A gear motor drives a worm inside a water cannon's swivel. This spacer holds the motor in line and keeps water off the coupling between them. Datum: the housing's face, on the worm's axis; z toward the motor.

- Housing: face 66 x 56 mm, pilot bore 24 mm, M5 threads at (±20, ±22).
- Motor: 42 mm across, 123 mm long, 0.73 kg. Its face is at z 65, with a 25 mm pilot 2.5 mm long and four M4 threads, 8 mm deep, on a 32 mm circle at 45°.
- Coupling: 19 mm across, turning, from z 11 to 61.
- The motor must come off together with this part, without opening the swivel.
- Torque 2.6 N m at most; shocks of 5 g.
- Rain and hose spray.
- 200 a year.

The motor's four screws lie behind its own face, so they must come from the housing's side. The housing's screws must be reached past the motor. That gives a solid block of 52 x 56 mm: its corner holes lie 29.7 mm from the axis, so M5 heads clear the 42 mm motor by about 4 mm.

I mill it from 6061 in two set-ups, one for each end. A spigot of 23.94 mm, 3 mm long, centres it on the housing, and a recess of 25.1 mm centres the motor. The 20.5 mm bore leaves the coupling 0.75 mm all round.

The motor's screws are sunk 21 mm deep. M4 x 50 then reaches 6 mm into the motor's 8 mm threads. These counterbores leave just under 2 mm to the bore, enough for a wall that carries nothing. Once the block is on, they are shut in behind the joint. Both end faces are plain and flat, for sealant. The motor's weight at 5 g bends the joint with under 5 N m.

The model, in build123d:

```python
"""Motor block."""

from math import cos, radians, sin
from build123d import *

CLEAR = {3: 3.4, 4: 4.5, 5: 5.5, 6: 6.6, 8: 9, 10: 11, 12: 13, 16: 18}  # clearance holes
BLOCK_W = 56
BLOCK_CORNER = 4
MOTOR_BLOCK = (52, BLOCK_W, 65)
MOTOR_BLOCK_SCREWS = (40, 44)
GEAR_MOTOR_PCD = 32


def polar(r, angle):
    return r * cos(radians(angle)), r * sin(radians(angle))


def grid(pattern, middle=(0, 0)):
    return sorted({(middle[0] + i * pattern[0] / 2, middle[1] + j * pattern[1] / 2) for i in (-1, 1) for j in (-1, 1)})


LOW = (Align.CENTER, Align.CENTER, Align.MIN)
HIGH = (Align.CENTER, Align.CENTER, Align.MAX)
CUT = Mode.SUBTRACT
SQUARE = (45, 135, 225, 315)
PILOT_D = 24
GEAR_MOTOR_HOLES = [polar(GEAR_MOTOR_PCD / 2, a) for a in SQUARE]
MOTOR_BLOCK_BORE, MOTOR_BLOCK_SINK = 20.5, 21

h = MOTOR_BLOCK[2]
with BuildPart() as block:
    with BuildSketch():
        RectangleRounded(*MOTOR_BLOCK[:2], BLOCK_CORNER)
    extrude(amount=h)
    Cylinder(PILOT_D / 2 - 0.03, 3, align=HIGH)
    Hole(MOTOR_BLOCK_BORE / 2)
    with Locations((0, 0, h)):
        Hole(12.55, 3)
    with Locations(grid(MOTOR_BLOCK_SCREWS)):
        Hole(CLEAR[5] / 2)
    with Locations(GEAR_MOTOR_HOLES):
        Hole(CLEAR[4] / 2)
        Cylinder(3.8, MOTOR_BLOCK_SINK, align=LOW, mode=CUT)

result = block.part
```
